This wheel counts the travel of embossed carrier tape: the tape's sprocket holes turn it, with no other drive, and a disc with 30 slots on the same shaft gives the pulses.

- Sprocket holes to EIA-481: 1.5 mm diameter at 4 mm pitch. One slot must pass for each hole.
- The shaft's axis lies 19.3 mm above the ledge on which the tape slides. Tape is 0.3 to 0.6 mm thick and must pass under the wheel's rim.
- Below the ledge there is a relief 1.5 mm deep and 18 mm long, centred under the axis.
- The shaft offers a 10 mm spigot, 0.7 mm long, in front of a 30 mm flange; a 34 mm cap clamps from the other side.
- Tape speed reaches 150 mm/s. The wheel must engage the holes without lifting or tearing the tape.
- 150 wheels a year, used in a clean, dry room.

One slot for each hole means 30 pins, and 30 x 4 mm makes a pitch circle of 38.2 mm. Its radius, 19.1 mm, falls 0.2 mm above the ledge, inside the tape's thickness, so pins and holes keep step.

The wheel is flat, so I laser cut it from 0.8 mm stainless 304 and tumble off the burrs. No teeth have to be machined.

The rim is 37.2 mm across, which leaves 0.7 mm over the ledge for tape up to 0.6 mm. Each pin is 1.1 mm wide where it passes through the tape. With the sheet's 0.8 mm, its section has a diagonal of 1.36 mm and fits the 1.5 mm round hole. Beyond that the pin tapers to 0.5 mm, so that it slips in and out as the wheel turns. It stands 1.6 mm from the rim and so reaches 0.9 mm below the ledge, clear of the relief's floor by 0.6 mm.

The bore is 10.1 mm. The sheet is 0.1 mm thicker than the spigot is long, so the cap grips it.

The part in build123d (millimetres):

```python
"""Pin wheel."""

from build123d import *

CUT = Mode.SUBTRACT
TAPE_ROOM = 0.7  # from the ledge up to the wheel's rim; EIA-481 tape is up to 0.6 thick
COUNT_PINS, COUNT_D, COUNT_PIN_H, COUNT_PIN_W, COUNT_T = 30, 37.2, 1.6, (1.1, 0.5), 0.8

root, foot, tip = COUNT_D / 2, *[w / 2 for w in COUNT_PIN_W]
with BuildPart() as wheel:
    with BuildSketch():
        Circle(root)
        with PolarLocations(root, COUNT_PINS, -90):  # for EIA-481 sprocket holes, 1.5 at 4
            Polygon((-0.2, -foot), (TAPE_ROOM, -foot), (COUNT_PIN_H, -tip), (COUNT_PIN_H, tip), (TAPE_ROOM, foot), (-0.2, foot), align=None)
        Circle(5.05, mode=CUT)
    extrude(amount=COUNT_T)

result = wheel.part
```
